Design the strip that carries the foam seal along the top and the bottom of a switchgear door, inside a machine's leg. Depths are from the door's outer face, heights from the door's edge toward its middle.
- The leg's side plate has its inner face at depth 2.5 mm. The opening's edge lies 2 mm outside the door's edge.
- The foam is 10 mm wide and 6 mm thick, starts at height 4.5 mm, and must be squeezed to 4 mm by the door's back at depth 22 mm.
- An upright seal carrier and a pivot bracket stand 428 mm apart; the strip closes the space between them. The carrier is an angle too, open at its ends: its seal face is 40 mm wide, and the wall that joins it to the side plate stands at that face's far edge.
- At the bottom, a door stay passes at height 27 mm. Its 24 mm wide hook catches the strip from behind and stops the open door, with about 500 N after a shove.
- Wood dust must not get past.
- Top and bottom together: 600 a year.

The foam needs a firm face 26 mm behind the door's skin, joined to the side plate without a gap. An angle gives both: one leg bridges the depth, the other carries the foam. I laser cut and fold it from 2.5 mm S235, weld it to the side plate and coat it with the cabinet.

The first leg is 23.5 mm deep inside, from the side plate to the foam's face. It lies 4 mm outside the door's edge, so the door swings free. The second is 26 mm wide. The foam sits from 8.5 to 18.5 mm along it, well clear of the 2.5 mm bend radius, and the edge stays 5 mm below the passing stay.

The hook sets the thickness. If it presses at the free edge and the load spreads over about 76 mm, bending is 500 × 26 / (76 × 2.5² / 6) = 164 MPa, under the steel's 235 MPa.

At the carrier, the first leg runs on 40 mm past the second, as a flat tab 23.5 mm deep that reaches the carrier's wall. If it ended with the second leg, at the edge of the carrier's seal face, it would leave a hole of 40 × 23.5 mm into the leg at the top and at the bottom, and dust would get past. The tab's corner is rounded to the carrier's 2.5 mm bend. A slit, 2.5 mm long and 0.4 mm wide, parts the tab from the strip's own bend, so that it stays flat in the fold. I weld the tab to carrier and side plate without a break, and close the slit with the same weld. The top and bottom strips mirror each other, from one blank folded either way; the program draws the top one.

CAD program (CadQuery, mm):

```python
"""Door rebate, the top one; the bottom one is its mirror image.

x = 0 is the side plate's inner face, at depth 2.5, and -x points into the leg.
y = 0 is the first leg's inside, 4 outside the door's edge, and +y points toward the door's middle.
z runs along the strip, from the middle of the second leg; the carrier is at the -z end.
"""

import cadquery as cq

LEG_T = 2.5
DOOR_FOLD = 22
KEEPER_T = 2.5
KEEPER_W = 40  # the carrier's seal face
REBATE_W = 26
REBATE_L = 428
SEAL_GAP = 4
DOOR_RELIEF = 0.4  # slit between the tab and the bend


def rebate(width, length):
    """The angle that carries the door's seal."""
    deep = DOOR_FOLD + SEAL_GAP - LEG_T
    t = KEEPER_T
    return (
        cq.Workplane("XY", origin=(0, 0, -length / 2))
        .polyline([(0, 0), (-deep, 0), (-deep, width), (-deep - t, width), (-deep - t, -t), (0, -t)])
        .close()
        .extrude(length)
        # bend: the inside radius is the sheet's thickness
        .edges("|Z")
        .edges(cq.selectors.NearestToPointSelector((-deep, 0, 0)))
        .fillet(t)
        .edges("|Z")
        .edges(cq.selectors.NearestToPointSelector((-deep - t, -t, 0)))
        .fillet(2 * t)
    )


def carrier_tab():
    """The first leg's run past the second, which shuts the carrier's open end."""
    deep = DOOR_FOLD + SEAL_GAP - LEG_T
    t = KEEPER_T
    start = -REBATE_L / 2
    end = start - KEEPER_W
    return (
        cq.Workplane("XZ")
        .polyline([(0, start), (t - deep, start), (t - deep, start - DOOR_RELIEF), (-deep, start - DOOR_RELIEF), (-deep, end), (0, end)])
        .close()
        .extrude(t)
        # clears the inside of the carrier's bend
        .edges("|Y")
        .edges(cq.selectors.NearestToPointSelector((-deep, -t / 2, end)))
        .fillet(t)
    )


result = rebate(REBATE_W, REBATE_L).union(carrier_tab())
```
